At the driven end of an enclosed slide, this plate carries a NEMA 23 motor (pilot 38.1, four M5 on a 47.14 square) on an axis 34 mm above the slide's underside and on its centre line. Behind it, with y from centre and z from the underside, are the base, with M5 threads 14 deep at (0, 8) and (±33.5, 11), and a bearing bracket that stands on the base, held from below by two M4 screws, and ends in a 38.04 spigot, 3 long, on the motor's axis, with M5 threads 8 deep at (±29, 42); a 2 mm cover 84 wide, with its crown at z = 68, shoulders falling to z = 60 and skirts ending at 48.5, begins 2.4 mm behind the outer face and takes an M3 screw 7 mm behind it. A stalled motor pushes the bracket outward with 2.3 kN; 1,000 a year, in a workshop.

The motor must sit flat over screws that hold the plate, and that sets the thickness. In 10 mm of 6061-T6 an M5 head sinks 5.5 deep and keeps 4.5 mm under it. Milling suits the volume, as the bore and both faces need cutting whatever the blank.

One 38.1 bore goes right through and centres both motor and bracket spigot, so they can disagree only by the play of their fits; the spigot's 0.06 mm lets it sit 0.03 mm off centre. The four motor holes are threaded M5.

The outer 2 mm keep the full outline, 85 wide, as a lip in front of the cover's end. Behind it the plate steps in: the crown bears at z = 66, while shoulders and skirts have 0.5 mm of play, so the cover rests on one face only. The lower edge stays 0.5 mm above the underside, and the base alone stands on the bed.

The outward push bends the plate over its three low screws, while the bracket's two M4 screws take a share of it straight to the base. That is the plate's hardest load and should be tested at 2.3 kN, with the bracket screwed to the base as in use.

CAD program (FreeCAD, mm):

```python
"""Drive plate."""

import math
import FreeCAD as App
import Part
from FreeCAD import Vector

AXIS_Z = 34  # height of the motor's axis
LEAD_IN = 0.5  # chamfer of bores and spigots
PITCH = {3: 0.5, 4: 0.7, 5: 0.8, 6: 1}
CLEAR = {3: 3.4, 4: 4.5, 5: 5.5}
PLATE_W, HEIGHT, PLATE_T = 85, 68, 10
PLATE_LIFT = 0.5  # the slide stands on its base and the plate stays clear
PLATE_LIP = 2  # stands in front of the roof's end
PLATE_CHAMFER = 0.5
CROWN_W, EAVES_Z = 38, 60
REBATE_Z = 47.5  # the step that takes the roof
REBATE_PLAY, REBATE_R = 0.5, 2
END_SCREW, END_SINK_D, END_SINK, END_SINK_CHAMFER = 5, 10, 5.5, 0.3
PORTS = [(-33.5, 11), (0, 8), (33.5, 11)]  # (y, z) of the screws into the base
UPPER_SCREWS = [(-29, 42), (29, 42)]  # (y, z) of the screws into the bracket
PILOT_D, MOTOR_SQUARE, MOTOR_SCREW = 38.1, 47.14, 5  # NEMA 23 motor face
BODY_W = 84
ROOF_T = 2
ROOF_SCREW, ROOF_SCREW_X = 3, 7
ROOF_THREAD = 7
SLOPE = math.atan2(HEIGHT - EAVES_Z, (PLATE_W - CROWN_W) / 2)
CORNERS = [(-1, -1), (1, -1), (1, 1), (-1, 1)]
MOTOR_HOLES = [(u * MOTOR_SQUARE / 2, AXIS_Z + v * MOTOR_SQUARE / 2) for u, v in CORNERS]


def both_sides(half):
    """A closed outline from its right half."""
    return half + [(-y, z, r) for y, z, r in reversed(half)]


def prism(corners, x, length):
    """A prism along x through the corners, each rounded by its radius."""
    points = [Vector(x, y, z) for y, z, r in corners]
    solid = Part.Face(Part.makePolygon(points + points[:1])).extrude(Vector(length, 0, 0))
    for radius in sorted({c[2] for c in corners} - {0}):
        spots = [Vector(x + length / 2, y, z) for y, z, r in corners if r == radius]
        edges = [e for e in solid.Edges if any((e.CenterOfMass - s).Length < 1e-6 for s in spots)]
        solid = solid.makeFillet(radius, edges)
    return solid


def roof_line(y, under=0):
    """Height of the roof's shoulder at y, or of a face that lies so far under it."""
    return HEIGHT - (y - CROWN_W / 2) * math.tan(SLOPE) - under / math.cos(SLOPE)


def crown_edge(under, below):
    """Where such a face meets a flat that lies so far below the crown."""
    return CROWN_W / 2 + (below - under / math.cos(SLOPE)) / math.tan(SLOPE)


def plate_outline():
    return both_sides([(PLATE_W / 2, PLATE_LIFT, 0), (PLATE_W / 2, EAVES_Z, 0), (CROWN_W / 2, HEIGHT, 0)])


def rebate_outline():
    """What is left of a plate under the roof: the crown bears, shoulders and skirts have play."""
    under = ROOF_T + REBATE_PLAY
    inside = BODY_W / 2 - under
    return both_sides([
        (PLATE_W / 2, PLATE_LIFT, 0), (PLATE_W / 2, REBATE_Z, 0), (inside, REBATE_Z, REBATE_R), (inside, roof_line(inside, under), 0),
        (crown_edge(under, ROOF_T), HEIGHT - ROOF_T, 0),
    ])


def tap_drill(d):
    return d - PITCH[d]


def drilled_depth(d, thread):
    return thread + 2.5 * PITCH[d]


def tapped_hole(d, thread):
    """A blind thread under z = 0, with the drill's run-on and point below it."""
    core, deep = tap_drill(d) / 2, drilled_depth(d, thread)
    down = Vector(0, 0, -1)
    hole = Part.makeCylinder(d / 2, thread, Vector(0, 0, 0), down)
    drill = Part.makeCylinder(core, deep, Vector(0, 0, 0), down)
    point = Part.makeCone(core, 0, core * math.tan(math.radians(20)), Vector(0, 0, -deep), down)
    return hole.multiFuse([drill, point]).removeSplitter()


def bore(d, depth, y, z):
    """A cylinder of diameter d that runs inward from the outer face."""
    return Part.makeCylinder(d / 2, depth, Vector(0, y, z), Vector(1, 0, 0))


def rims(part, x, d):
    """The round edges of diameter d about the motor's axis that lie at x."""
    circles = [e for e in part.Edges if isinstance(e.Curve, Part.Circle)]
    return [e for e in circles if abs(e.Curve.Radius - d / 2) < 1e-4 and (e.Curve.Center - Vector(x, 0, AXIS_Z)).Length < 1e-4]


def end_plate():
    """The plate before its bore and motor holes. The outer face lies on x = 0, and x runs inward."""
    lip = prism(plate_outline(), 0, PLATE_LIP)
    under_roof = prism(rebate_outline(), PLATE_LIP, PLATE_T - PLATE_LIP)
    plate = lip.fuse(under_roof).removeSplitter()
    plate = plate.makeChamfer(PLATE_CHAMFER, [e for e in plate.Edges if abs(e.CenterOfMass.x) < 1e-6])
    for y, z in PORTS + UPPER_SCREWS:
        plate = plate.cut(bore(CLEAR[END_SCREW], PLATE_T, y, z).fuse(bore(END_SINK_D, END_SINK, y, z)))
    sinks = [e for e in plate.Edges if isinstance(e.Curve, Part.Circle) and abs(e.Curve.Center.x) < 1e-6]
    plate = plate.makeChamfer(END_SINK_CHAMFER, sinks)
    roof_hole = tapped_hole(ROOF_SCREW, ROOF_THREAD)
    return plate.cut(roof_hole.translated(Vector(ROOF_SCREW_X, 0, HEIGHT - ROOF_T)))


plate = end_plate()
plate = plate.cut(bore(PILOT_D, PLATE_T, 0, AXIS_Z))  # one bore centres both the motor and the bracket
for y, z in MOTOR_HOLES:
    plate = plate.cut(bore(MOTOR_SCREW, PLATE_T, y, z))
plate = plate.makeChamfer(LEAD_IN, rims(plate, 0, PILOT_D) + rims(plate, PLATE_T, PILOT_D))

result = plate
Part.show(result)
```
